This hub joins a robot's drive wheel to its gearmotor. Datum: the gearmotor's output face, outward positive.

- Output flange: 92 mm across, with a 40 mm pilot 8 mm high and eight M5 threads on an 80 mm circle.
- Behind the flange, the reducer's case is 96 mm across. Its mounting screws, out to 125 mm diameter, end at -40.
- A bonded tyre needs a drum 166 mm in diameter, from -35 to +13.
- A flat cover lies on the outer face, held by six M4 screws on a 62 mm circle.
- Load: 1.6 kN from the floor, 60 N m peak torque, both directions.
- A fitter must get the wheel off after years in dust.
- 3,000 a year.

The drum has to reach back over the reducer, so the hub is a cup: a web on the flange and a rim round the case. The tyre's middle then lies 11 mm behind the output face, near the bearings in the case. If the drum began at that face, its middle would lie 35 mm further out, and the floor load would tilt the bearings with 1.6 kN × 35 mm = 56 N m more.

At 3,000 a year a permanent mould suits A356. The cup opens one way, and its rim thickens from 6 mm at the open edge to 8 at the web, which gives draft. Drum, faces and pilot bore are turned.

The web is 13 mm thick at the flange. It takes counterbores 5.5 mm deep, so the M5 heads lie under the cover. At 5 kN each, the screws hold 8 × 5,000 × 0.15 × 0.04 = 240 N m by friction, four times the peak. Two M6 threads on the same circle push a stuck hub off.

The model, in build123d:

```python
"""Wheel hub. z = 0 is its open edge and +z points outward; the gearmotor's output face lies at z = 35."""

import math
from collections import namedtuple
from build123d import *

Holes = namedtuple("Holes", "plane spots d depth how through counterbore countersink", defaults=("drill", True, None, 0))
PITCH = {3: 0.5, 4: 0.7, 5: 0.8, 6: 1, 8: 1.25, 10: 1.5, 12: 1.75}  # ISO 261 coarse
TAP_DRILL = {3: 2.5, 4: 3.3, 5: 4.2, 6: 5, 8: 6.8, 10: 8.5, 12: 10.2}
CLEAR = {3: 3.4, 4: 4.5, 5: 5.5, 6: 6.6, 8: 9, 10: 11}  # ISO 273 medium
LEAD_IN = 0.5
ON = (Align.CENTER, Align.CENTER, Align.MIN)


def tan(angle):
    return math.tan(math.radians(angle))


def polar(radius, angle, centre=(0, 0)):
    return (centre[0] + radius * math.cos(math.radians(angle)), centre[1] + radius * math.sin(math.radians(angle)))


def bolt_circle(diameter, count, start=0, centre=(0, 0)):
    return [polar(diameter / 2, start + 360 * k / count, centre) for k in range(count)]


def level(z):
    return Plane.XY.offset(z)


def underside(z):
    return Plane((0, 0, z), x_dir=(1, 0, 0), z_dir=(0, 0, -1))


WHEEL_R = 90
WHEEL_W = 48
TREAD = 7
FACE_SCREWS = bolt_circle(62, 6, 30)
WEB_Z, WHEEL_PILOT, WHEEL_SCREWS, WHEEL_JACKS, WHEEL_SINK = 35, 40, bolt_circle(80, 8, 22.5), bolt_circle(80, 2), 5.5


def turned(*profile):
    """A solid of revolution about z through the points (radius, z)."""
    with BuildPart() as part:
        with BuildSketch(Plane.XZ):
            Polygon(*profile, align=None)
        revolve(axis=Axis.Z)
    return part.part


def hole_form(h):
    r, bottom = h.d / 2, -h.depth - h.through
    if h.counterbore:
        mouth = [(h.counterbore[0] / 2, 0), (h.counterbore[0] / 2, -h.counterbore[1]), (r, -h.counterbore[1])]
    elif h.countersink or h.how == "ream":
        wide = h.countersink / 2 or r + LEAD_IN
        mouth = [(wide, 0), (r, r - wide)]
    else:
        mouth = [(r, 0)]
    end = [(r, bottom), (0, bottom)]
    if not h.through and h.how in ("tap", "ream"):
        core, deep = (TAP_DRILL[h.d] / 2, bottom - 3 * PITCH[h.d]) if h.how == "tap" else (r - 0.1, bottom - 1)
        end = [(r, bottom), (core, bottom), (core, deep), (0, deep - core * tan(20))]
    return turned((0, 0), *mouth, *end)


def drill(*sets):
    for h in sets:
        form = hole_form(h)
        add([h.plane * Pos(*spot) * form for spot in h.spots], mode=Mode.SUBTRACT)


def outline(*points):
    """A polygon, counter-clockwise; a third number rounds that corner."""
    with BuildSketch() as sketch:
        Polygon(*[p[:2] for p in points], align=None)
        for x, y, radius in (p for p in points if len(p) > 2):
            fillet(sketch.vertices().sort_by_distance((x, y, 0))[0], radius)
    return sketch.sketch


HUB_R, HUB_PAD_R, SMALL_STOCK = WHEEL_R - TREAD, 50, 2
WHEEL_HOLES = [
    Holes(level(WHEEL_W), WHEEL_SCREWS, CLEAR[5], WHEEL_W - WEB_Z, counterbore=(10, WHEEL_SINK)),
    Holes(level(WHEEL_W), WHEEL_JACKS, 6, WHEEL_W - WEB_Z, "tap"),
    Holes(level(WHEEL_W), FACE_SCREWS, 4, WHEEL_W - WEB_Z, "tap"),
]


def wheel_hub_casting():
    s = SMALL_STOCK
    with BuildPart() as casting:
        with BuildSketch(Plane.XZ):
            add(outline((0, WEB_Z - s), (HUB_PAD_R - 4, WEB_Z - s), (HUB_PAD_R + 2, WEB_Z + 2, 4), (HUB_R - 8, WEB_Z + 2, 5), (HUB_R - 6, -s),
                        (HUB_R + s, -s), (HUB_R + s + 2, WHEEL_W + s), (0, WHEEL_W + s)))
        revolve(axis=Axis.Z)
    return casting.part


with BuildPart() as hub:
    add(wheel_hub_casting())
    Cylinder(HUB_R, WHEEL_W, align=ON, mode=Mode.INTERSECT)
    Cylinder(HUB_PAD_R, WEB_Z, align=ON, mode=Mode.SUBTRACT)
    drill(Holes(underside(WEB_Z), [(0, 0)], WHEEL_PILOT, WHEEL_W - WEB_Z, "ream"), *WHEEL_HOLES)

result = hub.part
```
